A flat belt needs something to slide on between its two drums. Please design that surface.

Measure along the belt from the tail drum's axis. The head drum's axis is at 1,850; both drums are 120 mm across, and the tail drum moves 12 either way to tension the belt. Three cross tubes, 50 mm square and of steel, have their middles at 150, 925 and 1,700. Their tops lie 3 mm below the tops of the drums. The conveyor's side plates are 600 apart inside, and the belt is 590 wide.

Worst load: a tray of 38 kg midway between two tubes. The bed belongs to a welded frame and stays in it for life. 100 a year.

The cross tubes lie 3 mm under the drum tops, so a 3 mm sheet brings the belt's path exactly level from drum to drum. I take S235, laser-cut in one piece without a joint for the belt to catch on, and weld it to the tubes. It is coated with the frame. The belt will polish that coat away in time.

It is 590 wide like the belt, which leaves 5 mm to each side plate for fitting. It is 1,690 long and runs from 80 to 1,770, so it ends 80 from each drum's axis. With the tail drum moved 12 toward it, about 29 mm still stay between sheet and drum. With a square upper edge there, the belt would drag over the end by the tail drum. So the upper edge is rounded to a radius of 1 mm, before the sheet is welded in. The rounding goes all round, since the belt can wander up to 5 mm sideways over the long edges too.

Between the tubes 725 mm are free. Welded to box tubes, the sheet is nearly clamped there: 373 N x 725 / 8 / (590 x 3² / 6) = 38 MPa, and it sags about 3 mm under the heaviest tray. A thicker sheet would stand above the drums.

The model, in CadQuery:

```python
"""Slider bed. It is drawn about its own middle, which lies 925 from the tail drum's axis, with z up from its underside. BED_X counts from a point 850 past that axis."""

import cadquery as cq

SIDE_Y = 300
BED = 3
BED_X = (-770, 920)
EDGE = 1        # radius of the upper edge, so that the belt doesn't drag over it

result = (
    cq.Workplane("XY")
    .rect(BED_X[1] - BED_X[0], 2 * SIDE_Y - 10)
    .extrude(BED)
    .edges("|Z")
    .fillet(10)
    .faces(">Z")
    .edges()
    .fillet(EDGE)
)
```
